Four short feet hold up a dining-room cabinet, and one part must fit all four corners. Measure from the foot's outer top corner, along its two outer sides.

- Ground to case underside: 106 mm.
- Floor board above: a 9 mm hole at 40 / 40 mm for the main fixing.
- Corner post above: an 8 mm hole, 22 mm deep, at 12.5 / 40 mm on two corners and 40 / 12.5 mm on the other two.
- Levelling glide below: 24 mm hexagon, 5 mm high, with an M8 stud 25 mm long. Its screw-in insert has a 13 mm wood thread, is 15 mm long and has a 1.2 mm flange.
- Load: 600 N down on average.
- The outer sides are seen and should stand upright.
- 1,600 a year.

Solid cherry with upright grain carries the load along its strongest direction. The height is what the glide leaves: 106 − 5 − 1.2 = 99.8 mm.

The foot tapers from 72 mm square to 46 mm, on its two inner sides only. The outer sides stay upright, and the glide comes close under the post. Two straight cuts in a jig make the taper.

A 6 mm pilot at 40 / 40 mm, 50 mm deep, takes the wood thread of an M8 hanger bolt, which a nut above the floor pulls tight. A dowel into the post stops the foot from turning. Both dowel positions are bored, so one part fits every corner and one hole stays empty.

The insert's 11.5 mm hole is central in the lower end and 26 mm deep, so the glide can be screwed fully home. Nearly 24 mm of height remains between it and the bolt's pilot.

The model, in FreeCAD:

```python
"""Foot."""

import FreeCAD as App
import Part
from FreeCAD import Vector

FOOT_Z = 106
SIDE_T = 25
FOOT_TOP, FOOT_END = 72, 46
FOOT_BOLT = 40
FOOT_BOLT_IN = 48
DOWEL_D = 8
DOWEL_IN = 14
FACE_HOLE = DOWEL_IN + 1
FOOT_DOWELS = [(SIDE_T / 2, FOOT_BOLT), (FOOT_BOLT, SIDE_T / 2)]  # bored for either hand; the one under the post is used
GLIDE_H = 5
GLIDE_STUD = 25
INSERT_FLANGE = 1.2
FOOT_H = FOOT_Z - GLIDE_H - INSERT_FLANGE
FOOT_PILOT = 6
M8_INSERT_HOLE = 11.5

UP = Vector(0, 0, 1)
DOWN = Vector(0, 0, -1)


def square(side, z):
    return Part.makePolygon([
        Vector(0, 0, z),
        Vector(side, 0, z),
        Vector(side, side, z),
        Vector(0, side, z),
        Vector(0, 0, z),
    ])


foot = Part.makeLoft([square(FOOT_END, -FOOT_H), square(FOOT_TOP, 0)], True, True)

holes = [Part.makeCylinder(DOWEL_D / 2, FACE_HOLE, Vector(x, y, 0), DOWN) for x, y in FOOT_DOWELS]
holes.append(Part.makeCylinder(FOOT_PILOT / 2, FOOT_BOLT_IN + 2, Vector(FOOT_BOLT, FOOT_BOLT, 0), DOWN))
holes.append(Part.makeCylinder(M8_INSERT_HOLE / 2, GLIDE_STUD + 1, Vector(FOOT_END / 2, FOOT_END / 2, -FOOT_H), UP))

foot = foot.cut(holes)

result = foot
Part.show(result)
```
